Each drive wheel's shaft runs in two taper roller bearings, 65 x 100 x 23, mounted so that moving the outer cone inward takes up play. We need the piece between the shaft's shoulder and that outer cone. The shoulder is 74 in diameter and the bearing seat beside it is 65.02. The nominal gap is 3 mm, but it varies with castings and bearings. At assembly the fitter must be able to bring the end play to 0.05 mm. The wheel hub is drawn against the cone by an M20 bolt of grade 10.9, so about 145 kN of clamping force passes through this piece. It lives in grease inside a sealed housing. Four are needed a year.

The gap differs on every axle, so this is the piece that gets fitted. It is a plain ring that the fitter faces down: a thinner ring lets the outer cone move inward and takes up play. That is easier than correcting a shoulder on the shaft. A ring of 3 mm, the nominal gap itself, would have no stock to face off. On an axle whose gap comes out wider it would leave the bearings tight, without their 0.05 mm of play, and facing cannot put metal back. The shoulder distances of shaft and housing may each be out by 0.5 mm, and each bearing adds a few tenths, so the gap can come near 5 mm. The blank is therefore turned 5 mm thick, and faced down from there.

It is turned from C45 hollow bar, 5 mm thick. The bore of 65.2 slips over the 65.02 seat. The outside of 74 matches the shoulder, so the whole shoulder face carries load. Small 0.3 mm edge breaks keep the contact wide, and the fitter renews them on the side that is faced. About 830 mm² remains, and 145 kN over that is some 175 MPa, which C45 carries without hardening. The soft ring can then be faced on any lathe. It needs no coating in grease.

The part in OpenSCAD (millimetres):

```openscad
// Setting ring.

$fn = 192;

TAPER_BEARING = [65, 100, 23];
SETTING_T = 3;      // the nominal gap
SETTING_STOCK = 2;  // the stock that the widest gap needs beyond it

// the blank: faced to suit until the taper bearings have 0.05 of end play
outside_d = 74;
inside_d = TAPER_BEARING[0] + 0.2;
height = SETTING_T + SETTING_STOCK;
edge = 0.3;

module half_section() {
    r_out = outside_d / 2;
    r_in = inside_d / 2;
    polygon([
        [r_in + edge, 0],
        [r_out - edge, 0],
        [r_out, edge],
        [r_out, height - edge],
        [r_out - edge, height],
        [r_in + edge, height],
        [r_in, height - edge],
        [r_in, edge]
    ]);
}

rotate_extrude() half_section();
```
